Design the moving half of a concealed hinge for a flush steel door; two per door, 40,000 a year. Take the pin axis as datum. The pin is 6 mm, held between bracket sides 57 mm apart. The door's back face lies 10.4 mm forward of the axis and its edge 31.5 mm to the left. Between them stands the fixed surround, whose edge is 28.5 mm left and 10.4 to 12.3 mm forward; the part must carry the door round it through at least 90 degrees. It passes a slot 71 mm tall, from 28.5 to 43.5 mm left, in a rail about 6 mm forward of the axis. Left of the slot, out to 72 mm, there is 3.5 mm of room behind the door. The bracket's edge, 28.5 mm left and 7.7 mm forward, is the opening stop and loads each hinge with 11 N m. The lower one also takes an M5 earth screw. Keep within 42 mm behind the axis.

The part has to hook round an edge, so I crank it from one strip of 3 mm S235 in a progressive die: foot, neck, leg and curled knuckle. The neck's inner face runs 32 mm from the axis; the surround's corner sweeps at 31 mm, which leaves about 1 mm. Behind, the bend has a 22 mm radius at mid-thickness, so the outside sweeps at 41 mm and clears the slot's far edge at about 44 mm. An ordinary tight bend would sweep at 48 mm and hit it.

The leg leans 8 degrees and meets the bracket's edge at 101 degrees of opening. There 11 N m on a 50 x 3 mm section gives 11,000 / 75 = 147 MPa; sharp corners will see more. The foot is widened to 68 x 32 mm for spot welds. The knuckle is 56 mm long, with 1 mm of end play and a 6.3 mm bore. Both leaves get the M5 hole, so one part serves top and bottom.

The part in CadQuery (millimetres):

```python
"""Door leaf."""

from math import cos, radians, sin, tan
import cadquery as cq

SHEET = 1.9
PIN_Y = 12.3
PIN_D = 6
PIN_PLAY = 0.15
LEAF_T = 3
CURL_R = PIN_D / 2 + PIN_PLAY
CURL_ANGLE = 270
KNUCKLE_L = 56
CURL_MID = CURL_R + LEAF_T / 2
DOOR_LEAF_L, DOOR_LEAF_W, FOOT_L, FOOT_W, NECK_X, NECK_R, LEG_L, LEG_LEAN = 50, 71, 68, 32, 33.5, 22, 35, 8
STUD_D = 5
LEAF_EARTH_Y = 18
LEAF_EARTH_Z = -12


def step(point, length, angle):
    return point[0] + length * cos(radians(angle)), point[1] + length * sin(radians(angle))


FOOT_MID, LEG_ROOT = SHEET + LEAF_T / 2 - PIN_Y, step((0, 0), CURL_MID, 180 - LEG_LEAN)
LEG_END = step(LEG_ROOT, LEG_L, 90 - LEG_LEAN)

# Corners of the bent sheet, on the inside and the outside of each bend
HALF_T = LEAF_T / 2
MITRE = HALF_T * tan(radians(45 + LEG_LEAN / 2))
ROOT_NEAR = step((0, 0), CURL_R, 180 - LEG_LEAN)
ROOT_FAR = step((0, 0), CURL_R + LEAF_T, 180 - LEG_LEAN)
FOOT_IN = (-NECK_X - HALF_T, FOOT_MID + HALF_T)
FOOT_OUT = (-NECK_X + HALF_T, FOOT_MID - HALF_T)
NECK_IN = (-NECK_X + HALF_T, LEG_END[1] - HALF_T)
NECK_OUT = (-NECK_X - HALF_T, LEG_END[1] + HALF_T)
LEG_IN = step(ROOT_FAR, LEG_L - MITRE, 90 - LEG_LEAN)
LEG_OUT = step(ROOT_NEAR, LEG_L + MITRE, 90 - LEG_LEAN)

leaf = (
    cq.Workplane("XY", origin=(0, 0, -DOOR_LEAF_L / 2))
    .polyline(
        [
            (-DOOR_LEAF_W, FOOT_MID - HALF_T),
            FOOT_OUT,
            NECK_IN,
            LEG_IN,
            ROOT_FAR,
            ROOT_NEAR,
            LEG_OUT,
            NECK_OUT,
            FOOT_IN,
            (-DOOR_LEAF_W, FOOT_MID + HALF_T),
        ]
    )
    .close()
    .extrude(DOOR_LEAF_L)
)

# Inside radii first, so that the sheet never gets thinner than its bends
for corner, radius in [
    (FOOT_IN, LEAF_T),
    (NECK_IN, NECK_R - HALF_T),
    (LEG_IN, LEAF_T),
    (FOOT_OUT, 2 * LEAF_T),
    (NECK_OUT, NECK_R + HALF_T),
    (LEG_OUT, 2 * LEAF_T),
]:
    leaf = leaf.edges(cq.selectors.NearestToPointSelector((*corner, 0))).fillet(radius)

foot = cq.Workplane("XY", origin=(FOOT_W / 2 - DOOR_LEAF_W, FOOT_MID, 0)).box(FOOT_W, LEAF_T, FOOT_L)

curl = (
    cq.Workplane("XZ")
    .moveTo(-CURL_MID, 0)
    .rect(LEAF_T, KNUCKLE_L)
    .revolve(CURL_ANGLE, (0, 0, 0), (0, 1, 0))
    .rotate((0, 0, 0), (0, 0, 1), -LEG_LEAN)
)

stud_hole = (
    cq.Workplane("YZ", origin=(-CURL_MID - LEAF_T, LEAF_EARTH_Y, LEAF_EARTH_Z))
    .circle(STUD_D / 2)  # tapped M5
    .extrude(2 * LEAF_T)
    .rotate((0, 0, 0), (0, 0, 1), -LEG_LEAN)
)

result = leaf.union(foot).union(curl).cut(stud_hole)
```
